This cover closes the gearbox of a servo and also hangs the servo in its tray, by four M4 screws on 74.4 x 17.4 mm. With heights from the tray's face and x from the body's middle, it sits on a 65.7 x 30 mm deck and holds the upper ends of three axes: a post at -14.4 (bush 5 mm across) and a shaft at 0.6 (bush 6.3 mm), both ending at +13.9, and at 17.7 the output's 16 mm bearing from +10.4 to +14.4, loaded with 560 N, its 8 mm shaft to be sealed against splashes. Wheels up to 26 mm across turn inside as high as +9.7, a horn turns above +17.3, and a stud on the output, 9.6 mm from its axis and reaching +9.7, must be stopped about 95° either side of the lead end against 740 N; 30,000 a year, from a mould without side actions. Four 2.5 mm screws for plastics come up through the deck on 58.7 x 23 mm and reach +6.8; the deck's corner blocks round them end at +1. Two 1.6 mm screws go down through the cover into the deck, at x 8.7 and 12 mm either side of the middle.

Ears, seats and stops in one piece mean a moulding. The bearing presses on its seat with only 560 / (16 × 4) = 9 MPa, so PA6-GF30 will do. Walls are 1.6 mm and the roof 1.8 mm, which leaves about 0.3 mm beside a 26 mm wheel.

The three seats hang from the roof as round bosses tied by ribs, so the side loads reach the walls. The bearing's bore is 15.96 mm, a press on the outer ring. Above it are a shoulder and a 9.6 mm gland for an O-ring on the shaft.

Two lugs with hollowed noses fit the stud's round end, and buttresses behind them take the blow. They are cut back where the wheel beside the output turns.

The ears are 3.7 mm thick, each with a rib up the end wall. Their 4.6 mm holes open outward through narrower mouths that run straight up, so the mould needs no slide. Corner bosses take four screws that clamp the housing from below.

The part in FreeCAD (millimetres):

```python
"""Gear cover. z counts from the underside of the closed servo, so the tray's face lies at z = 40; x and y count from the body's middle."""

import math
import FreeCAD as App
import Part
from FreeCAD import Vector

LENGTH, WIDTH, CORNER_R = 65.7, 30, 1.2
COVER_Z = 40
TOP_Z = 56.2
DRAFT = 1
OUTPUT_X = 17.7
CENTRES, LAST_CENTRES = 15, 17.07
CENTRE_X = OUTPUT_X - LAST_CENTRES
POST_X = CENTRE_X - CENTRES  # the gear post stands over the motor
SCREW_X, SCREW_Y = LENGTH / 2 - 3.5, WIDTH / 2 - 3.5  # case screws
CORNERS = [(i * SCREW_X, j * SCREW_Y) for i in (-1, 1) for j in (-1, 1)]
TOP_SCREW_X, TOP_SCREW_Y, TOP_SCREW_Z = 8.7, 12, 54.8
TOP_SCREW_HOLE = 1.7
TOP_SCREW_TUBE = 3.6
CORE_DRAFT = 0.6
TOP_SCREWS = [(TOP_SCREW_X, j * TOP_SCREW_Y) for j in (-1, 1)]
COVER_WALL = 1.6
ROOF = 1.8
COVER_DRAFT = 1.5
CROWN_W, LEDGE_R, CREST_R, EDGE_R = 25.4, 1.5, 1.2, 0.2
LEDGE_SLOPE = {-1: 10, 1: 13}  # degrees, toward the motor and toward the lead
RAMP_FOOT_X, RAMP_FOOT_Z, RAMP_TOP_X, RAMP_CHAMFER = -31.2, 49, -20.2, 1.3
NOSE_X, NOSE_Z = 24.7, 50.8
EAR_SPAN, EAR_T, EAR_HOLE, EAR_MOUTH, EAR_PITCH = 81.6, 3.7, 4.6, 3.6, (74.4, 17.4)
EAR_RIB_L, EAR_RIB_W, EAR_RIB_H, EAR_BLEND = 6, 1.4, 2.1, 0.5
BOSS_D, BOSS_H, OPENING_D = 13.5, 0.5, 8.4
LABEL_X, LABEL_SIZE, LABEL_R, LABEL_T = -5.1, (16.2, 20.4), 2, 0.2
SEAT_Z, LUG_Z, STOP_ANGLE = 50.3, 46.1, 95  # undersides of the shaft seats and of the stop lugs
CORD, SQUEEZED = 1, 0.8
BLOCK_Z = 41
WHEEL_C = (0.5, 48, -0.4, 0.02)
SHAFT_BUSH_SEAT = 6.3
POST_BUSH_SEAT = 5
COVER_POCKET_L = 4
LEAD_IN = 0.3
BEARING_BORE = 8
BEARING_D = 16
BEARING_W = 4
OUTER_RING_BORE = 14
UPPER_BEARING_Z = 50.4
BEARING_RELIEF = 0.3
COVER_SEAT_D = BEARING_D - 0.04
GLAND_D, GLAND_H = BEARING_BORE + 2 * CORD * SQUEEZED, 1.2
SPLINE_Z = UPPER_BEARING_Z + BEARING_W + BEARING_RELIEF + GLAND_H
STOP_R = 9.6
STOP_L = 5
STOP_W = 3.2


def tan(degrees):
    return math.tan(math.radians(degrees))


def prism(points, along):
    return Part.Face(Part.makePolygon([*points, points[0]])).extrude(along)


def rectangle(x, y, z, length, width, r=0):
    """The outline of a rectangle about (x, y) at the level z, with corners of radius r."""
    a, b = length / 2 - r, width / 2 - r
    corners = [Vector(x + i * a, y + j * b, z) for i, j in ((1, 1), (-1, 1), (-1, -1), (1, -1))]
    if not r:
        return Part.makePolygon([*corners, corners[0]])
    arcs = []
    for k, centre in enumerate(corners):
        angles = [math.radians(90 * k + turn) for turn in (0, 45, 90)]
        arcs.append([centre + Vector(r * math.cos(t), r * math.sin(t), 0) for t in angles])
    edges = []
    for k, arc in enumerate(arcs):
        edges.append(Part.Arc(*arc).toShape())
        edges.append(Part.LineSegment(arc[2], arcs[(k + 1) % 4][0]).toShape())
    return Part.Wire(edges)


def hanging(x, y, length, width, r, root, tip):
    """A rectangular rib or boss that hangs from the level root and narrows down to the level tip."""
    inset = (root - tip) * tan(DRAFT)
    small = rectangle(x, y, tip, length - 2 * inset, width - 2 * inset, r - inset if r else 0)
    return Part.makeLoft([rectangle(x, y, root, length, width, r), small], True, True)


def standing(length, width, r, high, draft):
    """A block with rounded corners that stands on COVER_Z and narrows upward."""
    tip_r, top = r - high * tan(draft), COVER_Z + high
    x, y = length / 2 - r, width / 2 - r
    lengthwise = prism([Vector(-x, -y - r, COVER_Z), Vector(-x, y + r, COVER_Z), Vector(-x, y + tip_r, top), Vector(-x, -y - tip_r, top)], Vector(2 * x, 0, 0))
    crosswise = prism([Vector(-x - r, -y, COVER_Z), Vector(x + r, -y, COVER_Z), Vector(x + tip_r, -y, top), Vector(-x - tip_r, -y, top)], Vector(0, 2 * y, 0))
    corners = []
    for k, (i, j) in enumerate(((1, 1), (-1, 1), (-1, -1), (1, -1))):
        centre = Vector(i * x, j * y, COVER_Z)
        quarter = Part.makeCone(r, tip_r, high, centre, Vector(0, 0, 1), 90)
        quarter.rotate(centre, Vector(0, 0, 1), 90 * k)
        corners.append(quarter)
    return lengthwise.multiFuse([crosswise, *corners]).removeSplitter()


def drafted(places, d, root, tip, draft=DRAFT):
    """Round bosses or cored holes from the level root to the level tip, d across at the tip."""
    wide, high = d / 2 + abs(tip - root) * tan(draft), abs(tip - root)
    radii = (wide, d / 2) if tip > root else (d / 2, wide)
    return [Part.makeCone(*radii, high, Vector(x, y, min(root, tip))) for x, y in places]


def bore(places, d, low, high):
    return [Part.makeCylinder(d / 2, high - low, Vector(x, y, low)) for x, y in places]


def lead_in(places, d, z, size=LEAD_IN):
    """A 45 degree chamfer at the mouth of a hole that opens downward at z."""
    return [Part.makeCone(d / 2 + size, d / 2, size, Vector(x, y, z)) for x, y in places]


OUTPUT_AT, CENTRE_AT, POST_AT = ([(x, 0)] for x in (OUTPUT_X, CENTRE_X, POST_X))


def tip_d(gear):
    module, teeth, shift, _ = gear
    return module * (teeth + 2 + 2 * shift)


def ledge_z(x):
    """The ledges of the gear cover fall both ways from the top screws."""
    return TOP_Z - abs(x - TOP_SCREW_X) * tan(LEDGE_SLOPE[1 if x > TOP_SCREW_X else -1])


def side_shape(outline, width):
    """An outline of (x, z), drawn across the servo."""
    return prism([Vector(x, -width / 2, z) for x, z in outline], Vector(0, width, 0))


def under_ledges(drop):
    end = LENGTH / 2 + 1
    return side_shape([(-end, COVER_Z - 1), (end, COVER_Z - 1), *[(x, ledge_z(x) - drop) for x in (end, TOP_SCREW_X, -end)]], WIDTH + 2)


def cover_skin():
    """The gear cover's outside, without its ears."""
    end = LENGTH / 2
    block = standing(LENGTH, WIDTH, CORNER_R, TOP_Z - COVER_Z, COVER_DRAFT)
    crown = side_shape([(-end, COVER_Z), (end, COVER_Z), (end, NOSE_Z), (NOSE_X, TOP_Z), (RAMP_TOP_X, TOP_Z), (RAMP_FOOT_X, RAMP_FOOT_Z), (-end, RAMP_FOOT_Z)], WIDTH + 2)
    crests = [e for e in crown.Edges if e.CenterOfMass.z > TOP_Z - 0.01 and abs(e.CenterOfMass.y) < 0.01]
    skin = block.common(crown.makeFillet(CREST_R, crests))
    # ledges, blended into the crown's sides
    ledges = []
    for way in (-1, 1):
        along = Vector(way, 0, -tan(LEDGE_SLOPE[way])).normalize()
        up = along.cross(Vector(0, way, 0))
        for side in (-1, 1):
            outline = [(CROWN_W / 2 + 0.2, 0), (WIDTH, 0), (WIDTH, 9), (CROWN_W / 2 - 0.3, 9)]
            notch = prism([Vector(TOP_SCREW_X, side * y, TOP_Z) + up * h for y, h in outline], along * LENGTH)
            inner = [e for e in notch.Edges if abs(abs(e.CenterOfMass.y) - CROWN_W / 2 - 0.2) < 0.01]
            ledges.append(notch.makeFillet(LEDGE_R, inner))
    skin = skin.cut(ledges)
    # bevels along the ramp, which run out on the ledges
    bevels = []
    along = Vector(RAMP_TOP_X - RAMP_FOOT_X, 0, TOP_Z - RAMP_FOOT_Z).normalize()
    up = along.cross(Vector(0, 1, 0))
    for side in (-1, 1):
        outline = [(CROWN_W / 2 - 2 * RAMP_CHAMFER, 0.7 * RAMP_CHAMFER), (CROWN_W / 2 + RAMP_CHAMFER, -1.4 * RAMP_CHAMFER), (CROWN_W / 2 + RAMP_CHAMFER, 1)]
        bevel = prism([Vector(RAMP_FOOT_X, side * y, RAMP_FOOT_Z) + up * h for y, h in outline], along * 20)
        bevels.append(bevel.cut(under_ledges(-0.05)))
    skin = skin.cut(bevels).removeSplitter()
    skin = skin.makeFillet(EDGE_R, [e for e in skin.Edges if e.Length > 20 and abs(e.CenterOfMass.y) > WIDTH / 2 - 0.6 and e.CenterOfMass.z > NOSE_Z])
    return skin.makeFillet(EDGE_R, [e for e in skin.Edges if e.Length > 8 and abs(abs(e.CenterOfMass.y) - CROWN_W / 2) < 0.3 and e.CenterOfMass.z > TOP_Z - 0.1])


def cover_room():
    """The room for the gears, less the bosses, ribs and lugs that hang in it."""
    end = LENGTH / 2
    room = standing(LENGTH - 2 * COVER_WALL, WIDTH - 2 * COVER_WALL, 0.8, TOP_Z - ROOF - COVER_Z, DRAFT)
    foot = CROWN_W / 2 - ROOF
    head = foot - (TOP_Z - COVER_Z) * tan(DRAFT)
    middle = prism([Vector(-end, -foot, COVER_Z), Vector(-end, foot, COVER_Z), Vector(-end, head, TOP_Z), Vector(-end, -head, TOP_Z)], Vector(LENGTH, 0, 0))
    low = TOP_Z - ROOF
    ceiling = under_ledges(ROOF + 0.1).fuse(middle).common(
        side_shape([(-end, COVER_Z), (end, COVER_Z), (end, NOSE_Z - 1.9), (NOSE_X - 0.4, low), (RAMP_TOP_X + 0.6, low), (RAMP_FOOT_X + 0.6, RAMP_FOOT_Z - ROOF), (-end, RAMP_FOOT_Z - ROOF)], WIDTH))
    room = room.common(ceiling).removeSplitter()
    # corner bosses for the case screws
    room = room.cut([hanging(x + math.copysign(1.2, x), y + math.copysign(1.2, y), 7.6, 7.6, 2.6, TOP_Z, BLOCK_Z) for x, y in CORNERS])
    # seats of the bushes, the bearing and the top screws, tied by ribs
    for place, seat in ((POST_AT, POST_BUSH_SEAT), (CENTRE_AT, SHAFT_BUSH_SEAT), (OUTPUT_AT, BEARING_D)):
        room = room.cut(drafted(place, seat + 3.4, TOP_Z, SEAT_Z))
    room = room.cut(drafted(TOP_SCREWS, 6.4, TOP_Z, SEAT_Z + 1.5))
    ribs = [hanging((POST_X + OUTPUT_X) / 2, 0, OUTPUT_X - POST_X, 1.3, 0, TOP_Z, SEAT_Z + 0.3)]
    ribs += [hanging(x, 0, 1.3, WIDTH, 0, TOP_Z, SEAT_Z + 0.3) for x in (POST_X, CENTRE_X, OUTPUT_X)]
    room = room.cut(ribs)
    room = room.cut(drafted(TOP_SCREWS, TOP_SCREW_TUBE, SEAT_Z + 1.5, COVER_Z, CORE_DRAFT))  # the top screws clamp through these onto the deck
    # buttressed lugs that meet the output's stud just past the travel, cut back round wheel C and the bearing's way in
    lugs, noses = [], []
    for j in (-1, 1):
        stop = App.Placement(Vector(OUTPUT_X, 0, 0), App.Rotation(Vector(0, 0, 1), j * STOP_ANGLE))
        for along, behind, size in ((10.6, 3.2, (8.4, 3.4)), (10.3, 6.4, (2.4, 4.4))):
            lugs.append(hanging(along, j * behind, *size, 0.6, TOP_Z, LUG_Z).transformed(stop.toMatrix()))
        nose = stop.multVec(Vector(STOP_R, j * (STOP_L - STOP_W) / 2, 0))
        noses.append((nose.x, nose.y))
    lugs = lugs[0].multiFuse(lugs[1:]).removeSplitter()
    lugs = lugs.cut(drafted(noses, STOP_W + 0.1, LUG_Z, SEAT_Z, CORE_DRAFT))
    lugs = lugs.cut(drafted(CENTRE_AT, tip_d(WHEEL_C) + 0.8, LUG_Z, SEAT_Z + 1.5))
    lugs = lugs.cut(drafted(OUTPUT_AT, BEARING_D + 0.8, LUG_Z, SEAT_Z))
    return room.cut(lugs).removeSplitter()


# ears, each with two open holes and a rib
cover = standing(EAR_SPAN, WIDTH, CORNER_R, EAR_T, COVER_DRAFT)
cover = cover.makeFillet(2 * EDGE_R, [e for e in cover.Edges if e.CenterOfMass.z > COVER_Z + EAR_T - 0.01])
cover = cover.fuse(cover_skin()).removeSplitter()

# from each ear into its end wall
foot, wall = COVER_Z + EAR_T, LENGTH / 2 - EAR_T * tan(COVER_DRAFT)
reach, blend_r = WIDTH / 2 - CORNER_R, EAR_BLEND + 0.01
centre = Vector(wall + EAR_BLEND, -reach, foot + EAR_BLEND)
points = [centre + Vector(x, 0, z) for x, z in ((0, -blend_r), (0, -2 * EAR_BLEND), (-2 * EAR_BLEND, -2 * EAR_BLEND), (-2 * EAR_BLEND, 0), (-blend_r, 0))]
hollow = Part.Arc(points[-1], centre - Vector(1, 0, 1) * (blend_r * math.sqrt(0.5)), points[0]).toShape()
blend = Part.Face(Part.Wire([*Part.makePolygon(points).Edges, hollow])).extrude(Vector(0, 2 * reach, 0))
cover = cover.fuse([blend, blend.mirror(Vector(0, 0, 0), Vector(1, 0, 0))]).removeSplitter()

holes = [(i * EAR_PITCH[0] / 2, j * EAR_PITCH[1] / 2) for i in (-1, 1) for j in (-1, 1)]
cover = cover.cut(drafted(holes, EAR_HOLE, COVER_Z + EAR_T, COVER_Z))
cover = cover.cut([hanging(x + math.copysign(EAR_HOLE / 2, x), y, EAR_HOLE, EAR_MOUTH + 0.1, 0, COVER_Z + EAR_T, COVER_Z) for x, y in holes])

root = LENGTH / 2 - 0.5
rib = side_shape([(root, foot), (root + EAR_RIB_L + 0.5, foot), (root, foot + EAR_RIB_H)], EAR_RIB_W)
cover = cover.fuse([rib, rib.mirror(Vector(0, 0, 0), Vector(1, 0, 0))])
cover = cover.fuse(drafted(OUTPUT_AT, BOSS_D, TOP_Z - BOSS_H, TOP_Z + BOSS_H, draft=30)).removeSplitter()
label = Part.Face(rectangle(LABEL_X, 0, TOP_Z, LABEL_SIZE[0] + 0.2, LABEL_SIZE[1] + 0.2, LABEL_R + 0.1))
cover = cover.cut(label.extrude(Vector(0, 0, -LABEL_T)))
cover = cover.cut(cover_room())

# output: bearing seat with its shoulder on the outer ring, gland of the shaft ring, opening
cover = cover.cut(bore(OUTPUT_AT, COVER_SEAT_D, SEAT_Z, UPPER_BEARING_Z + BEARING_W))
cover = cover.cut(lead_in(OUTPUT_AT, COVER_SEAT_D, SEAT_Z))
cover = cover.cut(bore(OUTPUT_AT, OUTER_RING_BORE, SEAT_Z, SPLINE_Z - GLAND_H))
cover = cover.cut(bore(OUTPUT_AT, GLAND_D, SEAT_Z, SPLINE_Z))
cover = cover.cut(bore(OUTPUT_AT, OPENING_D, SPLINE_Z, TOP_Z + BOSS_H))
for place, seat in ((POST_AT, POST_BUSH_SEAT), (CENTRE_AT, SHAFT_BUSH_SEAT)):
    cover = cover.cut(bore(place, seat, SEAT_Z, SEAT_Z + COVER_POCKET_L))
    cover = cover.cut(lead_in(place, seat, SEAT_Z))

# screw holes
cover = cover.cut(drafted(TOP_SCREWS, 4, TOP_Z, TOP_SCREW_Z))
cover = cover.cut(drafted(TOP_SCREWS, TOP_SCREW_HOLE, COVER_Z, TOP_SCREW_Z, CORE_DRAFT))
for corner in CORNERS:
    cover = cover.cut(drafted([corner], 1.95, BLOCK_Z, min(ledge_z(corner[0]) - 1.5, 49.5), 0.5))
cover = cover.cut(lead_in(CORNERS, 2, BLOCK_Z, 0.4))

result = cover.removeSplitter()
Part.show(result)
```
